Design the right half of the cover over a scrubber's brush motors; 300 a year. It keeps spray off them and must come off while everything in the middle stays put. Measure from the head's upright axis and the deck's top.

The motors' flanges reach 333 mm from the axis, and the motors are 140 mm high. Rollers and posts outside leave a radius of 350 mm; the deck ends 190 mm behind the axis. Two posts with M6 threads, 167 mm high, stand 250 mm right and 90 mm behind, and 165 mm right and 225 mm ahead. The wheel's fork and links rise through the middle, 97 mm to the right, from 88 mm behind to 128 mm ahead; a lift actuator takes 60 mm to the right as far as 186 mm ahead. An air hose and a cable leave 25 mm up, at 82.5 and 86.5 degrees to the right of straight ahead, each in a grommet for a 14 mm hole.

This is a large, light cover with no load to speak of, so it is vacuum formed from ABS and drawn with a 3 mm wall. Three hundred a year pay for a simple form, not for an injection mould.

The inside follows the motors: a 343 mm radius at the deck, leaning in by 4 degrees so that the sheet leaves its form. The rear is cut off flat 170 mm behind the axis. Corners of 60 mm there and a 25 mm edge round the top keep the sheet from thinning too far.

The top rests on the posts at 167 mm, with an 8 mm hole over each. A routed opening, 112 mm wide on this side and narrowing to 70 mm at the front, clears fork, links and actuator. The half ends 0.5 mm short of the middle, so it comes away with the fork in place. Its lower edge stays 2 mm off the deck. Two 14 mm holes take the grommets.

CAD program (CadQuery, mm):

```python
"""Right shroud."""

import math
import cadquery as cq

COVER_WALL = 3
DECK_Z = 72
DECK_T = 6
DECK_TOP = DECK_Z + DECK_T
SHROUD_R, SHROUD_REAR, SHROUD_Z, SHROUD_POSTS = 343, -170, 245, [(250, -90), (165, 225)]
SHROUD_OPENING, SHROUD_SEAM, SHROUD_GROMMET, SHROUD_LEAD_Z = [(112, -135), (112, 140), (70, 200)], 1, 14, 25
AIR_ANGLE = 82.5


def sin(degrees):
    return math.sin(math.radians(degrees))


def cos(degrees):
    return math.cos(math.radians(degrees))


def tan(degrees):
    return math.tan(math.radians(degrees))


def both(points):
    """The points and their mirror images, in order round an outline."""
    return [*points, *((-x, y) for x, y in reversed(points))]


def shroud_form(grow=0):
    height = SHROUD_Z - DECK_TOP + grow
    rear = SHROUD_REAR - grow
    behind = (
        cq.Workplane("YZ")
        .polyline([
            (rear - 10 * tan(4), -10),
            (rear + (height + 10) * tan(4), height + 10),
            (-500, height + 10),
            (-500, -10),
        ])
        .close()
        .extrude(500, both=True)
    )
    return (
        cq.Workplane("XZ")
        .polyline([
            (0, -6),
            (SHROUD_R + grow + 6 * tan(4), -6),
            (SHROUD_R + grow - height * tan(4), height),
            (0, height),
        ])
        .close()
        .revolve(360, (0, 0), (0, 1))
        .cut(behind)
        .edges()
        .filter(lambda e: e.BoundingBox().zlen > 1 and abs(e.Center().y - SHROUD_REAR) < 30)
        .fillet(60 + grow)
        .faces(">Z")
        .edges()
        .fillet(25 + grow)
    )


SHROUD_TOP = SHROUD_Z - DECK_TOP + COVER_WALL
SHROUD_LEADS = (AIR_ANGLE, 86.5)  # air hose, side brush

opening = (
    cq.Workplane("XY", origin=(0, 0, SHROUD_TOP))
    .polyline(both(SHROUD_OPENING))
    .close()
    .extrude(-COVER_WALL)
    .edges("|Z and (not <Y)")
    .fillet(30)
    .edges("|Z and <Y")
    .fillet(20)
)

right_half = cq.Workplane("XY", origin=(SHROUD_SEAM / 2, -500, 2)).box(500, 1000, 300, centered=False)

post_holes = (
    cq.Workplane("XY", origin=(0, 0, SHROUD_TOP + 2))
    .pushPoints(SHROUD_POSTS)
    .circle(8 / 2)
    .extrude(-(COVER_WALL + 4))
)

lead_hole = (
    cq.Workplane(cq.Plane(
        origin=(0, SHROUD_R + COVER_WALL - SHROUD_LEAD_Z * tan(4), SHROUD_LEAD_Z),
        xDir=(1, 0, 0),
        normal=(0, cos(4), sin(4)),
    ))
    .workplane(offset=2)
    .circle(SHROUD_GROMMET / 2)
    .extrude(-(COVER_WALL + 4))
)

shroud = (
    shroud_form(COVER_WALL)
    .cut(shroud_form())
    .cut(opening)
    .intersect(right_half)
    .cut(post_holes)
)
for a in SHROUD_LEADS:
    shroud = shroud.cut(lead_hole.rotate((0, 0, 0), (0, 0, 1), -a))

result = shroud
```
